- Carries a soft gripping tip on the jaw of an air gripper that loads machined parts.
- Datum: the edge between the jaw's end face and its outer face; x forwards, y outwards, z across.
- Jaw: 38 mm wide, with M4 threads 10 mm deep in its outer face at x = -6.5, z = ±13.
- Tip: a block from x = 30 to 42, 60 mm wide, with its back at y = -3. M4 inserts at x = 36, z = ±23.
- The tip's gripping face is at y = -20. Between jaw and tip, the finger may not reach further in than y = -10, to keep clear of the work.
- Grip force: 74 N outwards on the tip.
- A changed finger must return to the same reach without measuring; 0.3 mm sideways does no harm.
- Coolant and chips. 1,200 a year.

Repeatable reach comes from shoulders, not screws, whose 4.5 mm holes leave 0.25 mm each way. A step bears on the jaw's end face, and a second step takes the back end of the tip. Each joint then needs just two M4 screws.

The finger is milled from 6061-T6 plate: the outer side with its holes first, then both seats from the other side. It is 5 mm thick on the jaw, 13 mm between jaw and tip, and 8 mm behind the tip. The thick part reaches in to y = -8 and stays clear of the work. In width it grows from 40 to 60 mm to back the whole tip.

The thin end decides the strength. At the jaw screws the moment is 74 N × 42.5 mm = 3,145 N mm. Leaving out the full width of both counterbores, 24 × 5²/6 = 100 mm³ remains, so the stress is 31 MPa. The tip's screw heads are sunk flush. Tumbling removes burrs, and anodising resists coolant.

The model, in FreeCAD:

```python
"""Finger. It lies flat: x forwards, z outwards, y across. The brief's datum is at x = 136, y = 0, z = 73."""

import FreeCAD as App
import Part
from FreeCAD import Vector

CLEARANCE = {3: 3.4, 4: 4.5, 5: 5.5, 6: 6.6, 8: 9, 10: 11, 12: 13.5}
COUNTERBORE = {3: 6.5, 4: 8, 5: 10, 6: 11, 8: 15, 10: 18, 12: 20}
JAW_X = (78, 136)
JAW_Y = (58, 73)
FINGER_X, FINGER_Y, FINGER_WIDE, FINGER_SCREW = (121, 166, 178), (65, 70, 78), (40, 60), (129.5, 13)
TIP_SCREW = (172, 23)
DOWN = Vector(0, 0, -1)


def both_sides(points):
    return [(x, s * y) for x, y in points for s in (1, -1)]


def passes(size, depth, points, z, sunk):
    """Clearance holes for screws, counterbored by sunk."""
    tools = []
    for x, y in points:
        tools.append(Part.makeCylinder(CLEARANCE[size] / 2, depth, Vector(x, y, z), DOWN))
        tools.append(Part.makeCylinder(COUNTERBORE[size] / 2, sunk, Vector(x, y, z), DOWN))
    return tools


def slab(x0, x1, y0, y1, z0, z1):
    return Part.makeBox(x1 - x0, y1 - y0, z1 - z0, Vector(x0, y0, z0))


def upright_edges(shape, chosen):
    """The full-height upright edges whose x and distance from the middle, abs(y), are chosen."""
    edges = []
    for e in shape.Edges:
        box = e.BoundBox
        if box.ZLength > FINGER_Y[2] - FINGER_Y[0] - 0.01 and box.XLength < 0.01 and box.YLength < 0.01:
            c = e.CenterOfMass
            if any(abs(c.x - x) < 0.01 and abs(abs(c.y) - y) < 0.01 for x, y in chosen):
                edges.append(e)
    return edges


FINGER_HOLES = (passes(4, FINGER_Y[2] - JAW_Y[1], both_sides([FINGER_SCREW]), FINGER_Y[2], sunk=1.5)
                + passes(4, FINGER_Y[2] - FINGER_Y[1], both_sides([TIP_SCREW]), FINGER_Y[2], sunk=4))


def finger_blank():
    (x0, x1, x2), (shank, head) = FINGER_X, FINGER_WIDE
    blank = slab(x0, x1, -shank / 2, shank / 2, FINGER_Y[0], FINGER_Y[2])
    blank = blank.fuse(slab(x1, x2, -head / 2, head / 2, FINGER_Y[0], FINGER_Y[2])).removeSplitter()
    blank = blank.makeFillet(3.5, upright_edges(blank, [(x1, shank / 2)]))
    return blank.makeFillet(1, upright_edges(blank, [(x0, shank / 2), (x1, head / 2), (x2, head / 2)]))


finger = finger_blank()
finger = finger.cut(slab(FINGER_X[0] - 1, JAW_X[1], -40, 40, FINGER_Y[0] - 1, JAW_Y[1]))  # the jaw's end locates it
finger = finger.cut(slab(FINGER_X[1] - 0.1, FINGER_X[2] + 1, -40, 40, FINGER_Y[0] - 1, FINGER_Y[1]))
finger = finger.cut(FINGER_HOLES)

result = finger.removeSplitter()
Part.show(result)
```
